This frame of a plug-in processor card (3,000 a year) holds a 262×256×2.4 mm board; from the card's middle x, front face y and underside z, the board starts at y=3, z=4, is only 232 mm wide ahead of y=13.5 to clear the lever pivots, with screws at x,y (−120,19.5) (23,19.5) (120,19.5) (9.5,120.5) (120,120.5) (−120,185) (−120,252) (−62.5,252) (37,252) (120,252), sink screws at (−53.5±31,104±33), screws driven from below at (±85,238.5) and capacitors underneath at (17,101.5) (21.5,125.5) (12,142). Its front passes, at x,z, a 31.2×13.4 jack (−33.5,13.1), 13.1×5.7 sockets (89,10.5) (105.5,10.5), a 50.5×10 slot (52.75,11.5), 3 mm lamps (−86.5/−76.5/−66.5/−56.5/16.5,11.5), a 4.2 mm button (−110.5,10.2), a pin for the reset button that stays behind the wall (−97,10.2), M2.5 screws (22.5,9.5) (82.5,20), captive M3 screws (±136,18) and latch hooks at z=2.5 that catch outward behind edges at x=±104.8. Levers 1.5 thick at z=1.7–3.2 load pivots (±126.5,5.5) with 200 N each; behind y=20 the board's outer 3 mm stays clear for guides, and a contact strip fills 1.6–2.4 mm below the bay's roof at z=38.2–38.8.

The part has to be floor, front and lever anchorage at once, so I bend it from one DC01 sheet, 1.2 mm thick, punched and then zinc plated. At 3,000 a year, punching avoids a large die.

- Behind the lever lugs the floor is 255 mm wide, which leaves 3.5 mm of each board edge free.
- Beyond x = ±117 the wall starts at z = 4.6. That leaves a 3.4 mm slot above the floor for the levers.
- Lugs under the wall's ends carry the pivots in countersunk holes, so the rivets finish flush underneath.
- The top flange lies at 36.5 mm and leaves 1.7 to 2.3 mm for the contact strip.
- Jack and socket openings have 0.5 mm play all round.
- Ears out to ±140.5 mm take the captive screws.
- Fourteen 4.2 mm holes take clinched standoffs, two 7.5 mm holes admit a screwdriver, and three windows clear the capacitors.
- Reliefs at the bend ends keep the corners from tearing.

The part in FreeCAD (millimetres):

```python
"""Carrier."""

import math

import FreeCAD as App
import Part
from FreeCAD import Vector

SHEET, BEND_R = 1.2, 1.2
BEND = SHEET + BEND_R
HEIGHT, FLANGE_X, FLANGE_Y = 36.5, 130, 15.5
FACE_TOP = HEIGHT - BEND  # the wall is flat from BEND to here
FLOOR_X, FLOOR_Y, LUG_X, LUG_Y = 127.5, 257.5, 131.5, 16.5
WALL_X, EAR_X, EAR_Z, SLOT_X, SLOT_Z = 134, 140.5, 24.5, 117, 4.6
RELIEF, RELIEF_DEPTH = 1.5, 1
FLOOR_END = [(SLOT_X, BEND + RELIEF_DEPTH, 0.6), (SLOT_X + RELIEF, BEND + RELIEF_DEPTH, 0.6), (SLOT_X + RELIEF, 0, 0.6),
             (LUG_X, 0, 1.5), (LUG_X, LUG_Y, 1.5), (FLOOR_X, LUG_Y, 1)]
FLOOR_CORNER = (FLOOR_X, FLOOR_Y, 2.5)
WALL_END = [(SLOT_X, SLOT_Z, 0.6), (EAR_X, SLOT_Z, 1), (EAR_X, EAR_Z, 1), (WALL_X, EAR_Z, 1.5), (WALL_X, FACE_TOP, 1.2)]
TOP_RELIEF = [(FLANGE_X + RELIEF, FACE_TOP, 0.6), (FLANGE_X + RELIEF, FACE_TOP - RELIEF, 0.6), (FLANGE_X, FACE_TOP - RELIEF, 0.6)]
WINDOWS, WINDOW = [(17, 101.5), (21.5, 125.5), (12, 142)], (7.5, 21.5)  # in the floor, below the capacitors on the board's underside
NOTCHES = [(-124, 210.5), (-127, 210.5), (-110, 262.5)]
ACCESS_D = 7.5
CLINCH_D = 4.2
PEG_D, PEG_H, PEG_AT = 3, 0.3, (125.5, 13)
FLAT_HOLE, FLAT_HEAD = 2.8, 4.5  # countersunk M2.5
RJ_X = -33.5
RJ_W = 31.2
RJ_H = 13.4
USB_XS = (89, 105.5)
USB_Z = 10.5
USB_W = 13.1
USB_H = 5.7
CF_X = 52.75
CF_W = 50.5
CF_Z = 11.5
CF_H = 10
LAMP_XS = (-86.5, -76.5, -66.5, -56.5, 16.5)
LAMP_Z = 11.5
LAMP_HOLE = 4
OFFLINE_X, RESET_X, BUTTON_Z, OFFLINE_D, OFFLINE_SINK, PINHOLE_D = -110.5, -97, 10.2, 5.2, 6.6, 1.5
SHROUD_SCREWS = [(22.5, 9.5), (82.5, 20)]
THUMB_X = 136
THUMB_Z = 18
THUMB_HOLE = 4.8
CATCH_X, CATCH_W, CATCH_Z = 101.2, 7.2, 4.3
PORT_PLAY = 1  # the shells' earthing tabs span this gap
PORTS = [(RJ_X, 13.1, RJ_W + PORT_PLAY, RJ_H + PORT_PLAY), (CF_X, CF_Z, CF_W, CF_H),
         *[(x, USB_Z, USB_W + PORT_PLAY, USB_H + PORT_PLAY) for x in USB_XS]]  # x, z, width, height
BOARD_SCREWS = [(-120, 19.5), (23, 19.5), (120, 19.5), (9.5, 120.5), (120, 120.5), (-120, 185), (-120, 252), (-62.5, 252), (37, 252), (120, 252)]
GUIDES = [(-85, 238.5), (85, 238.5)]
CPU = dict(at=(-53.5, 104))
CPU_HOLES = [(x, y) for x in (-31, 31) for y in (-33, 33)]
PIVOT_X = 126.5
PIVOT_Y = 5.5
SPIGOT_D, SPIGOT_SINK = 3.2, 4.6  # the post's end is riveted flush into a countersink under the floor
SIDES = (-1, 1)

X, Y, Z = Vector(1, 0, 0), Vector(0, 1, 0), Vector(0, 0, 1)


def outline(points):
    """A face through (u, v, corner radius) points, with square corners."""
    corners = [Vector(u, v, 0) for u, v, r in points]
    rounds = []
    for i, (u, v, r) in enumerate(points):
        corner = corners[i]
        back = (corners[i - 1] - corner).normalize()
        ahead = (corners[(i + 1) % len(corners)] - corner).normalize()
        middle = corner + (back + ahead) * (r * (1 - math.sqrt(0.5)))
        rounds.append((corner + back * r, middle, corner + ahead * r, r))
    edges = []
    for i, (start, middle, end, r) in enumerate(rounds):
        edges.append(Part.LineSegment(rounds[i - 1][2], start).toShape())
        if r:
            edges.append(Part.Arc(start, middle, end).toShape())
    return Part.Face(Part.Wire(edges))


def both_sides(half):
    return half + [(-u, v, r) for u, v, r in reversed(half)]


def countersunk(d, sink, at, direction):
    """Cutters for a 90 degree countersunk hole through the sheet."""
    return [Part.makeCylinder(d / 2, SHEET, at, direction),
            Part.makeCone(sink / 2, d / 2, (sink - d) / 2, at, direction)]


CPU_SCREWS = [(CPU["at"][0] + x, CPU["at"][1] + y) for x, y in CPU_HOLES]
PIVOTS = [(s * PIVOT_X, PIVOT_Y) for s in SIDES]
STANDOFFS = BOARD_SCREWS + CPU_SCREWS

# floor
floor = outline(both_sides([(SLOT_X, BEND, 0), *FLOOR_END, FLOOR_CORNER])).extrude(Z * SHEET)
for d, places in ((CLINCH_D, STANDOFFS), (ACCESS_D, GUIDES)):
    floor = floor.cut([Part.makeCylinder(d / 2, SHEET, Vector(x, y, 0)) for x, y in places])
window = outline(both_sides([(WINDOW[0] / 2, -WINDOW[1] / 2, 1), (WINDOW[0] / 2, WINDOW[1] / 2, 1)])).extrude(Z * SHEET)
for x, y in WINDOWS + NOTCHES:
    floor = floor.cut(window.translated(Vector(x, y, 0)))

# wall
wall = outline(both_sides([(SLOT_X, BEND, 0), *WALL_END, *TOP_RELIEF, (FLANGE_X, FACE_TOP, 0)]))
wall = wall.rotated(Vector(0, 0, 0), X, 90).extrude(Y * SHEET)
for x, z, w, h in PORTS:
    wall = wall.cut(Part.makeBox(w, SHEET, h, Vector(x - w / 2, 0, z - h / 2)))
for d, places in ((LAMP_HOLE, [(x, LAMP_Z) for x in LAMP_XS]), (PINHOLE_D, [(RESET_X, BUTTON_Z)]), (THUMB_HOLE, [(s * THUMB_X, THUMB_Z) for s in SIDES])):
    wall = wall.cut([Part.makeCylinder(d / 2, SHEET, Vector(x, 0, z), Y) for x, z in places])

# bends and top flange
bends = []
for z, bottom, half in ((BEND, 0, SLOT_X), (FACE_TOP, FACE_TOP, FLANGE_X)):
    quarter = Part.makeBox(2 * half, BEND, BEND, Vector(-half, 0, bottom))
    axis = Vector(-half, BEND, z)
    tube = Part.makeCylinder(BEND, 2 * half, axis, X).cut(Part.makeCylinder(BEND_R, 2 * half, axis, X))
    bends.append(tube.common(quarter))
flange = Part.makeBox(2 * FLANGE_X, FLANGE_Y - BEND, SHEET, Vector(-FLANGE_X, BEND, HEIGHT - SHEET))
carrier = floor.multiFuse([wall, *bends, flange]).removeSplitter()

# catches
carrier = carrier.cut([
    Part.makeBox(CATCH_W, BEND + RELIEF_DEPTH, CATCH_Z, Vector(s * CATCH_X - CATCH_W / 2, 0, 0)) for s in SIDES
])

# countersinks in the wall's front and the floor's underside
sinks = countersunk(OFFLINE_D, OFFLINE_SINK, Vector(OFFLINE_X, 0, BUTTON_Z), Y)
for x, z in SHROUD_SCREWS:
    sinks += countersunk(FLAT_HOLE, FLAT_HEAD, Vector(x, 0, z), Y)
for x, y in PIVOTS:
    sinks += countersunk(SPIGOT_D, SPIGOT_SINK, Vector(x, y, 0), Z)
carrier = carrier.cut(sinks)

# half-sheared pegs: the blades pass over them
pegs = [Vector(s * PEG_AT[0], PEG_AT[1], 0) for s in SIDES]
carrier = carrier.multiFuse([Part.makeCylinder(PEG_D / 2, SHEET + PEG_H, at) for at in pegs])
carrier = carrier.cut([Part.makeCylinder(PEG_D / 2 - 0.05, PEG_H, at) for at in pegs])

result = carrier.removeSplitter()
Part.show(result)
```
